- Plain bearing for the small hinges of a robot hand, two to each hinge. One more steadies the foot of a drive spindle.
- Runs on: hardened, ground steel pins of 2.5 mm. Hinges swing up to 80°; the spindle's 2.5 mm foot turns at 1,100 rpm.
- Sits in: aluminium lugs with a 3.5 mm reamed bore, entered from the outer face. Round each hinge's bore is a recess 5.1 mm across, 0.4 mm deep at the knuckles and 1.45 mm at the tip joints.
- Beside it: the next segment, which comes to about 0.15 mm from a plane 0.4 mm above the recess's floor. It needs a face there to run on.
- Room: in the narrowest lug a central slot leaves 3.15 mm of depth per side.
- Load: up to 215 N radially.
- Greased for life, dry, indoors. No glue may come near the pin.
- 6,300 a year, all alike.

One size has to serve every hinge, so the narrowest lug sets the length: 3 mm, just short of its central slot. At 215 N the pressure is 215 / (2.5 × 2.8) = 31 MPa, comfortable for greased phosphor bronze on a hardened pin that swings slowly.

A flange 4.6 mm across and 0.4 mm thick stands on the recess's floor and gives the next segment a bronze face to run on. At the knuckles it ends level with the lug.

The outside is 3.52 mm, a 0.02 mm press in the 3.5 mm bore, which holds it without glue. A short taper at the inner end starts it straight. Pressing closes the bore slightly, so the 2.53 mm reamer goes through once more afterwards. A lead-in at the flange guides the pin.

Turning from bar suits the quantity. Bore and seat are cut in one chucking so that they run true, and the flange is faced in a second.

The part in CadQuery (millimetres):

```python
"""Hinge bush."""

import cadquery as cq

HINGE_D = 2.5
PLAY = 0.03
EYE_LEAD_IN = 0.2
BUSH_D, BUSH_L, BUSH_PRESS = 3.5, 3, 0.02
BUSH_FLANGE_T = 0.4
THRUST_D = 4.6


def turned(profile):
    """Revolves a profile (radius, z) about z."""
    return cq.Workplane("XZ").polyline(profile).close().revolve(360, (0, 0), (0, 1))


BUSH_R, BUSH_BORE_R = (BUSH_D + BUSH_PRESS) / 2, (HINGE_D + PLAY) / 2  # the bore is sized again with its reamer, once the bush is pressed in
BUSH_PROFILE = [(BUSH_BORE_R, 0), (BUSH_R - 0.1, 0), (BUSH_R, 0.3), (BUSH_R, BUSH_L - BUSH_FLANGE_T), (THRUST_D / 2, BUSH_L - BUSH_FLANGE_T),
    (THRUST_D / 2, BUSH_L), (BUSH_BORE_R + EYE_LEAD_IN, BUSH_L), (BUSH_BORE_R, BUSH_L - EYE_LEAD_IN)]

result = turned(BUSH_PROFILE)
```
